Behind the middle of a combat robot's 45° wedge stands a shock-absorbing wall, six of them a year. It lies against the outer face of a rail. With y forward from the wheel axis, z up from the ground and depth outward from that face, the rail offers M5 and M6 bolts at y 58, z 47.5 and 32.5.
The floor is at z 13, with an M5 screw from below at y 122, depth 5. A rigid cross plate presents its front face at y 50, from z 13 to 27. The wedge's underside rises rearward from the ground at y 197 to z 69, with M4 screws square to it at depth 5, 50 and 82 mm up the slope. A frontal ram of 2 kN puts about 0.7 kN into this wall. Mass should be low.

The thrust should go into the cross plate and not into two bolts, so the rear edge butts squarely on it. Above the rounded bottom corner the contact is 10 × 13 mm: 700 / 130 = 5.4 MPa, which polyethylene bears easily. HDPE absorbs shock, does not crack, and has about a third of aluminium's density.

It is routed from 10 mm sheet. That leaves room for the barrel nuts, since screws would strip threads in so soft a plastic. Two 8 mm nuts lie 15 mm below the sloping edge for the wedge, and a 10 mm one lies 11 mm above the floor for the foot screw.

One large window takes out material between the bolts and the front nuts. It leaves strips 8 mm high along floor and top, and its corners have 6 mm radii.

The part in CadQuery (millimetres):

```python
"""Wedge rib, drawn in side view: X is the brief's y (forward), Y its z (up), and Z the depth from the rail's face."""

import math
import cadquery as cq

CLEARANCE = {4: 4.5, 5: 5.5, 6: 6.6}
BARREL_D = {4: 8, 5: 10}
BARREL_PLAY = 0.2
JIG_POINT = 118  # HSS drills on the drill press
DECK_Z = 13  # top of the floor plate
TOP_Z = 69  # top of the rails
RIB_FOOT_Y = 122
BULKHEAD_Y, BULKHEAD_T = 40, 10  # the cross plate: its rear face and thickness
WEDGE_ANGLE = 45
WEDGE_Y = 197  # where its underside would meet the ground
WEDGE_RIB_T = 10
WEDGE_RIB_REAR = BULKHEAD_Y + BULKHEAD_T
WEDGE_RIB_WINDOW = ((70, 21, 6), (108, 21, 6), (108, 53, 6), (100, 61, 6), (70, 61, 6))
WEDGE_RIB_SCREWS = (50, 82)
WEDGE_NUT_DEPTH, RIB_FOOT_NUT_DEPTH = 15, 11  # of the barrel nuts that take these screws and the floor's
STRETCH_BOLT, RIB_BOLT = (58, 47.5), (58, 32.5)


def point_length(d, angle):
    return d / 2 / math.tan(math.radians(angle / 2))


def outline(*corners):
    """A plate through corners, rounded by their radii."""
    plate = cq.Workplane("XY").polyline([corner[:2] for corner in corners]).close().extrude(WEDGE_RIB_T)
    for x, y, radius in corners:
        plate = plate.edges(cq.selectors.NearestToPointSelector((x, y, WEDGE_RIB_T / 2))).fillet(radius)
    return plate


def under_wedge(z):
    """The point of the wedge's underside at height z."""
    return WEDGE_Y - z / math.tan(math.radians(WEDGE_ANGLE)), z


def cross_hole(at, d):
    return cq.Workplane("XY").center(*at).circle(d / 2).extrude(WEDGE_RIB_T)


def cut_barrel_nut_holes(body, size, mouth, along, depth):
    """A screw's way into the edge of a plastic wall, and the seat of its nut across it."""
    start, direction = cq.Vector(*mouth, WEDGE_RIB_T / 2), cq.Vector(*along, 0)
    d, way_depth = CLEARANCE[size], depth + 7.5
    way = cq.Solid.makeCylinder(d / 2, way_depth, start, direction)
    point = cq.Solid.makeCone(d / 2, 0, point_length(d, JIG_POINT), start + direction * way_depth, direction)
    nut = start + direction * depth
    return body.cut(cross_hole((nut.x, nut.y), BARREL_D[size] + BARREL_PLAY)).cut(way).cut(point)


# Its rear edge butts on the bulkhead, which takes the wedge's thrust.
rib = outline(
    (WEDGE_RIB_REAR, DECK_Z, 1),
    (*under_wedge(DECK_Z), 2),
    (*under_wedge(TOP_Z), 2),
    (WEDGE_RIB_REAR, TOP_Z, 8),
).cut(outline(*WEDGE_RIB_WINDOW))

rib = rib.cut(cross_hole(STRETCH_BOLT, CLEARANCE[5])).cut(cross_hole(RIB_BOLT, CLEARANCE[6]))

sin, cos = math.sin(math.radians(WEDGE_ANGLE)), math.cos(math.radians(WEDGE_ANGLE))
for up in WEDGE_RIB_SCREWS:
    rib = cut_barrel_nut_holes(rib, 4, under_wedge(up * sin), (-sin, -cos), WEDGE_NUT_DEPTH)
rib = cut_barrel_nut_holes(rib, 5, (RIB_FOOT_Y, DECK_Z), (0, 1), RIB_FOOT_NUT_DEPTH)

result = rib
```
